- A switch blade turns between two contact legs that share its 60 A. This is the second leg; it must follow the blade as the faces wear.
- Datum: pivot axis and the blade's middle plane.
- Blade: 2.5 mm thick, with a 16 mm round end about a 6 mm shoulder screw.
- Disc springs, 12.5 mm in diameter, sit on the screw and press this part's outer face toward the blade with 105 N.
- Seat: the flat copper foot of the first leg, 41.5 mm below the axis. It is at least 18 mm wide and reaches 20 mm out from the datum plane. Two 3 mm rivets, 7 mm apart along the blade, lie 14 mm out.
- Keep within 13 mm of the axis at the top, as the blade's own tab sweeps above.
- At most 2.5 A/mm².
- Indoors, dry, greased contacts.
- 4,500 a year.

This leg is both conductor and soft spring, so I make it a plain angle of 2.5 mm copper, laser cut, bent at 2.5 mm inside radius and silver plated.

- **Flexing leg.** About 36.5 mm is free between bend and pivot. Its stiffness is 3 x 120,000 x 23.4 / 36.5³ = 173 N/mm, so following 0.1 mm of wear costs only 17 of the discs' 105 N.
- **Width, 18 mm.** With half of the current it carries 30 A / 45 mm² = 0.7 A/mm². The round top, 9 mm in radius, covers the blade's 16 mm end and the 12.5 mm discs, and stays inside the 13 mm limit.
- **Foot.** It turns away from the blade and ends 20 mm out, level with the foot below. Two 3.2 mm holes take the rivets, which keep the leg from turning and pass its current down.
- **Pivot hole, 6.2 mm.** It leaves 0.2 mm of play on the screw, so the leg can slide toward the blade.

The model, in build123d:

```python
"""Hinge cheek. Riveted on the first leg's foot, it lies against the blade's other side and takes half of the current.
The seat is z = 0, with the pivot axis 41.5 above it; y = 0 is the blade's middle plane, and the foot points to -y."""

from build123d import *

PLATE = 2.5
COPPER = 2.5
KNEE = 2 * COPPER  # outside radius of a bend in copper
SMALL_RIVET = 3
RIVET_PLAY = 0.2
LENGTH = 430
STRAP_W = 18
RIVET_PITCH = 7
TAB_W, TAB_SCREW = 20, 14  # the foot's end and its rivets, out from the blade's middle plane
PIVOT_H = 44
PIVOT_HOLE = 6.2


def span(x0, x1, y0, y1, mode=Mode.ADD):
    """A rectangle, by its edges."""
    Polygon((x0, y0), (x1, y0), (x1, y1), (x0, y1), align=None, mode=mode)


def holes(d, places, plane=Plane.XY, depth=LENGTH):
    """Round holes that reach both ways from a plane."""
    with Locations(plane), Locations(*places):
        Cylinder(d / 2, 2 * depth, mode=Mode.SUBTRACT)


def bent(plane, line, t, width, radii=None):
    """A strip bent along a centre line, half of its width to each side of the plane. Inside radii are t unless given."""
    radii = radii or [t] * (len(line) - 2)
    with BuildPart() as strip:
        with BuildSketch(plane):
            with BuildLine():
                FilletPolyline(*line, radius=[r + t / 2 for r in radii])
            trace(line_width=t)
        extrude(amount=width / 2, both=True)
    return strip.part


def rivet_pair(x, y=0):
    return [(x - RIVET_PITCH / 2, y), (x + RIVET_PITCH / 2, y)]


def ear(width, height, hole, radius):
    """A round-topped ear in the plane y = 0 with its bend, whose foot begins at z = 0 and points to +y."""
    with BuildPart() as lug:
        add(bent(Plane.YZ, [(radius + PLATE, PLATE / 2), (0, PLATE / 2), (0, height)], PLATE, width, [radius]))
        with BuildSketch(Plane.XZ), Locations((0, height)):
            Circle(width / 2)
            span(-width, width, -width, 0, Mode.SUBTRACT)
        extrude(amount=PLATE / 2, both=True)
        holes(hole, [(0, height)], Plane.XZ)
    return lug.part


with BuildPart() as cheek:
    add(Pos(Y=-COPPER) * Rot(Z=180) * ear(STRAP_W, PIVOT_H - COPPER, PIVOT_HOLE, COPPER))
    with BuildSketch():
        span(-STRAP_W / 2, STRAP_W / 2, -TAB_W, -COPPER - KNEE)
    extrude(amount=COPPER)
    holes(SMALL_RIVET + RIVET_PLAY, rivet_pair(0, -TAB_SCREW))

result = cheek.part
```
